A robotic mower rolls on two small front casters, and each needs an axle. The fork's legs have 6.15 mm bores, inner faces 46 mm apart and outer faces 54 mm apart. Between them turns a plastic wheel, 44 mm wide with a 6.2 mm bore, at about 150 rpm. Set down carelessly, the mower puts its whole weight of 104 N on one caster. Wet grass, soil and fertiliser get everywhere. The owner's dealer must be able to take the wheel out and put it back. That makes 120,000 axles a year.

Take the 104 N at mid-span, which is worse than the real spread along the wheel's bore. Between the middles of the legs, 50 mm apart, the moment is 104 × 50 / 4 = 1,300 N mm. A 6 mm pin has a section modulus of 21 mm³, so it sees 61 MPa, well within stainless steel 304. That steel also stands the wet and the fertiliser without a coating that the wheel would wear off.

A 10 mm head, 1.8 mm thick, stops the pin at one leg. At the other a groove of 5 mm diameter takes a standard 0.7 mm clip, which a dealer can push off. The groove starts 0.2 mm outside the leg, so the legs are never clamped on the wheel. The end runs 2.9 mm past the leg and is chamfered to find the bores.

At this volume the pin is headed from wire and the groove rolled, with no turning and hardly any scrap.

The model, in FreeCAD:

```python
"""Caster axle."""

import FreeCAD as App
import Part
from FreeCAD import Vector

CASTER_W = 44
AXLE_D = 6


def ring(inside, outside, z0, z1):
    outer = Part.makeCylinder(outside / 2, z1 - z0, Vector(0, 0, z0))
    inner = Part.makeCylinder(inside / 2, z1 - z0, Vector(0, 0, z0))
    return outer.cut(inner)


AXLE_CLIP = (5, 11, 0.7)
CLIP_PLAY = 0.05
AXLE_HALF = CASTER_W / 2 + 5
AXLE_GROOVE = AXLE_HALF + 0.2

head = Part.makeCylinder(5, 1.8, Vector(0, 0, -AXLE_HALF - 1.8))
shaft = Part.makeCylinder(AXLE_D / 2, 2 * AXLE_HALF + 2.4, Vector(0, 0, -AXLE_HALF))
tip = Part.makeCone(AXLE_D / 2, AXLE_D / 2 - 0.5, 0.5, Vector(0, 0, AXLE_HALF + 2.4))

axle = head.multiFuse([shaft, tip]).removeSplitter()
axle = axle.cut(ring(AXLE_CLIP[0], AXLE_D + 1, AXLE_GROOVE, AXLE_GROOVE + AXLE_CLIP[2] + CLIP_PLAY))

result = axle
Part.show(result)
```
